Two small UV lamps in a gluing cell each need a post that holds them level and aimed at a glue joint some 40 mm away. The post stands on a flat foot, through which an M6 screw comes up and projects 12.5 mm. The screw's head is sunk in the foot's underside, and the deck covers it once the foot is screwed down. Measured from the foot's top face, the lamp's axis lies 98 mm up; its barrel is 6 mm in diameter and 21 mm long, with a 7.5 mm shoulder behind it, and it weighs 8 g. The lamp must slide in from behind, be aimed sideways at set-up and then stay put. Fifty cells a year take 100 posts.

An 8 g lamp loads the post with next to nothing, so the holes decide its size. I take 12 mm round 6061 bar, sawn to 106 mm and anodised black.

A 6.1 mm cross hole at 98 mm takes the lamp's barrel and leaves almost 3 mm of metal on each side. An M3 thread from the top end breaks into that hole, so a set screw clamps the lamp without any separate clamp.

The lower end has an M6 thread 15 mm deep for the foot's screw, again with 3 mm of wall. Because the post is round and held by one central screw, it can be turned to aim the lamp before the screw is tightened. The joint to aim at is on the deck, but the deck covers the screw's head. So the screw is first left just tight enough that the post turns stiffly by hand; with the foot screwed down, the lamp is aimed and the post marked against the foot. Then the foot comes up, the screw is tightened with the post held at its mark, and the foot goes back. To correct the aim later, the foot must come up again. All the machining after sawing is one cross hole and two tapped ends.

The part in CadQuery (millimetres):

```python
"""Lamp post. z = 0 is the foot's underside, 14 mm below the top face that the post stands on; the lamp points along +X."""

import cadquery as cq

FOOT_GRIP = 14
LAMP_HIGH = 112
LAMP_D = 6
LAMP_POST_D = 12
LAMP_POST_HIGH = 120

post = (
    cq.Workplane("XY", origin=(0, 0, FOOT_GRIP))
    .circle(LAMP_POST_D / 2)
    .extrude(LAMP_POST_HIGH - FOOT_GRIP)
)

# Cross hole for the lamp
lamp_hole = (
    cq.Workplane("YZ", origin=(0, 0, LAMP_HIGH))
    .circle((LAMP_D + 0.1) / 2)
    .extrude(LAMP_POST_D, both=True)
)

# M3 hole from the top into the lamp's hole
top_tap = cq.Workplane("XY", origin=(0, 0, LAMP_POST_HIGH)).circle(3 / 2).extrude(-6)

# M6 hole in the foot: 15 mm of thread, then the core drill and its point
r, depth, pitch = 6 / 2, 15, 1
core = r - pitch / 2
core_depth = depth + 3 * pitch
foot_tap = (
    cq.Workplane("XZ", origin=(0, 0, FOOT_GRIP))
    .polyline([
        (0, 0),
        (r, 0),
        (r, depth),
        (core, depth),
        (core, core_depth),
        (0, core_depth + 0.6 * core),
    ])
    .close()
    .revolve(360, (0, 0, 0), (0, 1, 0))
)

result = post.cut(lamp_hole).cut(top_tap).cut(foot_tap)
```
